A user with wet gloves turns this ring to draw a cable connector onto a panel inlet's gasket and keep it there. It must spin freely in a 4 mm gap between a flange face, the datum, and the back of a collar 121.4 mm across whose front is at 8 mm; a round boss of 117 mm fills the middle of the gap. The connector's ramps take two opposed lugs, 29 degrees wide and 99 mm apart, bearing at 23.9 mm, with up to 300 N forward on each. To get there the lugs pass forward through two 34 degree cut-outs in the collar, open from radius 49.2 outward. Heads of the mounting screws stand 87.7 mm from the axis. The ring works outdoors from -25 to +50 °C, carries no live parts, and is needed 4,000 times a year from moulds without lifters.

Glass-filled nylon, PA6-GF30, gives the lugs stiffness; a flame retardant grade isn't needed away from live metal.

A lip 3.4 mm thick runs in the 4 mm gap, so there is 0.6 mm of play, and it hooks 1.8 mm behind the collar. The wall is 2.8 mm thick on a 122 mm bore.

Each lug averages 3.6 mm thick. Its back slopes by 3 degrees, shallow enough for friction to hold it, and a steeper 20 degree lead-in finds the ramp. At the root, 300 N on a 5.9 mm arm gives about 26 MPa.

The lip is cut away for 31 degrees behind each lug. The mould reaches through these windows to form the ramps, so it opens straight. Twelve outside ribs, 133.5 mm across, give the glove its grip.

The model, in build123d:

```python
"""Locking ring. z runs forward, toward the connector; the flange face, the brief's datum, is at z = 8."""

from math import radians, tan
from build123d import *

DRAFT = 0.6
WALL = 3
ROOT = 0.8
PLAY = 0.3
SLOPE = tan(radians(DRAFT))
FLANGE_Z = 8
JOINT_Z = 12
RING_Z = 36
BOSS_R = 58.5
RING_R = 66
RING_BORE_R = 61
LUG_R, LUG_SPAN, FACE_STEP = 49.5, 29, 0.4
LUG_T, LUG_RAMP = 3.7, 3  # the connector's long ramps give the draw; level and slope are estimates, not the standard's sizes
GRIPS, GRIP_W, GRIP_H, MARKS, MARK_R, MARK_D = 12, 5, 0.7, 16, 63.5, 3
OUTWARD = (Align.MIN, Align.CENTER)
DOWN = (Align.CENTER, Align.CENTER, Align.MAX)


def level(z):
    return Plane.XY.offset(z)


def taper(sketch, z0, z1, mode=Mode.ADD):
    """Extrudes a sketch from z0 to z1, narrowing by the draft."""
    for face in sketch.faces():
        with BuildPart(mode=Mode.PRIVATE) as prism:
            extrude(Pos(Z=z0) * face, z1 - z0, dir=(0, 0, 1))
            draft(prism.faces().sort_by(Axis.Z)[1:-1], Plane((0, 0, z0), z_dir=(0, 0, z1 - z0)), DRAFT)
        add(prism.part, mode=mode)


def sectors(r0, r1, span, angle=0):
    """Two opposed segments of a ring."""
    with BuildSketch() as pair:
        with PolarLocations(0, 2, angle):
            Polygon((0, 0), (r1 + 1, -(r1 + 1) * tan(radians(span / 2))), (r1 + 1, (r1 + 1) * tan(radians(span / 2))), align=None)
        Circle(r1, mode=Mode.INTERSECT)
        Circle(r0, mode=Mode.SUBTRACT)
    return pair


def lug_windows():  # the ring's lip is open behind each lug
    with BuildPart() as windows:
        taper(sectors(LUG_R - 2, RING_BORE_R + 2 * PLAY, LUG_SPAN + 2), FLANGE_Z + PLAY, RING_Z - 1.2)
    return windows.part


back, lip, lug_top = FLANGE_Z + PLAY, JOINT_Z - PLAY, RING_Z - FACE_STEP
lean = (RING_Z - lip) * SLOPE
with BuildPart() as lug:
    with BuildSketch(Plane.XZ) as section:
        with Locations((LUG_R, lug_top)):
            Rectangle(RING_BORE_R + 0.7 - LUG_R, 5, align=(Align.MIN, Align.MAX))
        fillet(section.vertices().group_by(Axis.Y)[-1].sort_by(Axis.X)[0], 1.5)
    revolve(section.sketch.rotate(Axis.Z, -LUG_SPAN / 2), Axis.Z, LUG_SPAN)
    # Self-locking ramp and its lead-in
    split(bisect_by=Plane(Pos(Z=lug_top - LUG_T) * Rot(X=LUG_RAMP)))
    split(bisect_by=Plane(Pos(0, 9, lug_top - LUG_T) * Rot(X=20)))
with BuildPart() as ring:
    with BuildSketch(Plane.XZ) as profile:  # lip and waist
        Polygon((BOSS_R + PLAY, back), (RING_BORE_R + WALL - lean, back), (RING_BORE_R + WALL, RING_Z - WALL), (RING_R, RING_Z - WALL),
                (RING_R, RING_Z), (RING_BORE_R + lean, RING_Z), (RING_BORE_R, lip), (BOSS_R + PLAY + 0.05, lip), align=None)
        fillet(profile.vertices().sort_by_distance((RING_BORE_R + WALL, RING_Z - WALL))[0], ROOT)
    revolve(axis=Axis.Z)
    with BuildSketch(level(RING_Z)):
        with PolarLocations(RING_R + GRIP_H, GRIPS, 180 / GRIPS):
            Polygon((0, -GRIP_W / 2), (0, GRIP_W / 2), (-1.5, GRIP_W / 2 + 2), (-1.5, -GRIP_W / 2 - 2), align=None)
    extrude(amount=-WALL)
    with BuildSketch(mode=Mode.PRIVATE) as grips:
        with PolarLocations(RING_BORE_R + 1, GRIPS, 180 / GRIPS):
            RectangleRounded(RING_R + GRIP_H - RING_BORE_R - 1.2, WALL, 0.8, align=OUTWARD)
    taper(grips, RING_Z - WALL, back)
    add(lug_windows(), mode=Mode.SUBTRACT)
    with PolarLocations(0, 2):
        add(lug.part)
    fillet(ring.edges().filter_by(GeomType.ELLIPSE).sort_by(SortBy.LENGTH)[-2:], ROOT)  # the lugs' roots
    with Locations((0, 0, RING_Z)), PolarLocations(MARK_R, MARKS):  # ejector marks
        Cylinder(MARK_D / 2, FACE_STEP, align=DOWN, mode=Mode.SUBTRACT)

result = ring.part
```
